Two flat joints in a motor housing must keep out hose water (IP56), and one part should serve both. Datum: the shaft axis; angles run from the connector side.

The metal faces are 57.2 mm square with 3 mm corner chamfers, grooves 0.5 deep in their sides, and a 51 mm bore. At each joint four round metal lands, 7.4 across, stand on the diagonals at radius 31.2 and hold the faces 1.5 apart.

Also passing through:
- at one joint, two 2.5 mm dowels at radius 29, 58.4 and 238.4 degrees, and four M3 screws at radius 29.5 on the diagonals, in 3.6 mm slots that open into the bore;
- at the other, four M2.5 screws at radius 28.7, from 29 degrees every 90. Here the housing's corners are milled out from the bore, 10 mm wide and to radius 32.9.

The rubber may not show outside the grooves' depth. Oil mist is likely. Each motor takes two, so 10,000 a year.

The lands fix the gap at 1.5, so the sheet's thickness alone sets the squeeze: 2 mm gives 25%, whatever the screws do. NBR resists the oil mist. Being flat, the gasket is cut from sheet on a steel-rule die.

Its outline lies within a 55.2 square, 0.5 inside the bottoms of the side grooves. Inside it follows the 51 bore, with an 8.4 mm slot in each corner that leaves 0.5 round the lands; rubber caught under a land would spoil the gap.

That makes the seal 2.1 wide at the middle of the flats and 1.34 beside the lands, its narrowest run between outside and bore.

Both margins of 0.5 are for the squeeze. Rubber keeps its volume, so a quarter off the thickness adds a third to the width. In a 56.2 square, level with the groove bottoms, 2.6 at the middle of a flat would become 3.5, about 0.43 more on each side. That would stand past the groove bottoms and, at the corner chamfers, where the edge would lie only 0.35 in, about 0.1 past the metal. It would be worst at the grooves, where bore and corner slot meet: there the seal would be up to 7.1 wide and spread about 1.2 on each side, 0.7 past the metal. Round the lands it would spread 0.34 to 0.46, more than the 0.3 that an 8 mm slot leaves.

A smaller square alone is not enough: at 55.2 the widest parts would still end 28.7 from the axis, and the metal ends at 28.6. So the outline comes in further and makes the seal a band, at most 2.5 wide along the bore and along the slots. At 2.5 it spreads 0.42, to 28.02 from the axis, inside the groove bottoms at 28.1, and stays 0.08 clear of the lands. Only where bore and slot meet is it wider, about 2.9, and there its edge lies 4 mm inside the groove bottoms.

A narrower band along the slots would spread less, but the milled corners take 5 mm on each side of the diagonal. Metal backs 1.7 of this band there; of a band 1.7 wide in an 8 mm slot it would back 0.7.

All six holes, 2.9 across, are in every gasket, so one die serves both joints and nobody can fit the wrong one. At each joint some holes stay empty. Rubber remains between each hole and the inside, 1.75 at the screws and 1.07 at the dowels, so water that follows a screw still meets a seal. Toward the milled corners, metal backs 1.46 of the rubber beside each M2.5 screw.

Beside the dowel holes, which are empty at that joint, it backs less than 0.3, so the seal must pass outside them. The band therefore bulges round every hole with a wall of 1.4, which the square trims to 1.05 outside the screws. Holes left open outward as notches would leak there.

CAD program (build123d, mm):

```python
"""Gasket."""

from math import cos, hypot, radians, sin
from build123d import *

FRAME = 57.2
CORNER = 3
GROOVE_DEPTH = 0.5
GASKET_T = 2
SPREAD = 0.5  # room for the squeezed rubber inside the groove bottoms; the slots leave as much round the lands
SEAL_W, HOLE_WALL = 2.5, 1.4  # squeezed by a quarter, 2.5 spreads 0.42 on each side
STOP_R = 31.2
STOP_ROOM_W = 8.4
CLEARANCE = {2.5: 2.9, 3: 3.4}
TIE_R = 29
HOUSING_SCREW_R = 29.5
DIAGONALS = (45, 135, 225, 315)
DOWEL_ANGLES = (58.4, 238.4)
HOUSING_BORE, SCREW_SLOT_W, CHANNEL_R = 51, 3.6, 1
END_SCREW_R, END_SCREW_ANGLES = 28.7, (29, 119, 209, 299)


def polar(radius, angle):
    return radius * cos(radians(angle)), radius * sin(radians(angle))


def ring(radius, angles):
    return [polar(radius, angle) for angle in angles]


def housing_outline(width=FRAME, corner=CORNER):
    with BuildSketch() as outline:
        Rectangle(width, width)
        chamfer(outline.vertices(), corner)
    return outline.sketch


def housing_room(reach=HOUSING_SCREW_R, width=SCREW_SLOT_W):
    """The bore with a slot in each corner."""
    with BuildSketch() as room:
        Circle(HOUSING_BORE / 2)
        for angle in DIAGONALS[:2]:
            SlotCenterToCenter(2 * reach, width, rotation=angle)
        fillet([v for v in room.vertices() if abs(hypot(v.X, v.Y) - HOUSING_BORE / 2) < 0.01], CHANNEL_R)
    return room.sketch


HOLES = ring(END_SCREW_R, END_SCREW_ANGLES) + ring(TIE_R, DOWEL_ANGLES)

with BuildPart() as gasket:
    # a band round the bore and its slots, with a wall round each hole
    with BuildSketch():
        Circle(HOUSING_BORE / 2 + SEAL_W)
        for angle in DIAGONALS[:2]:
            SlotCenterToCenter(2 * STOP_R, STOP_ROOM_W + 2 * SEAL_W, rotation=angle)
        with Locations(HOLES):
            Circle(CLEARANCE[2.5] / 2 + HOLE_WALL)
        add(housing_room(STOP_R, STOP_ROOM_W), mode=Mode.SUBTRACT)
    extrude(amount=GASKET_T)
    extrude(housing_outline(FRAME - 2 * (GROOVE_DEPTH + SPREAD)), GASKET_T, mode=Mode.INTERSECT)
    with Locations(HOLES):
        Hole(CLEARANCE[2.5] / 2)

result = gasket.part
```
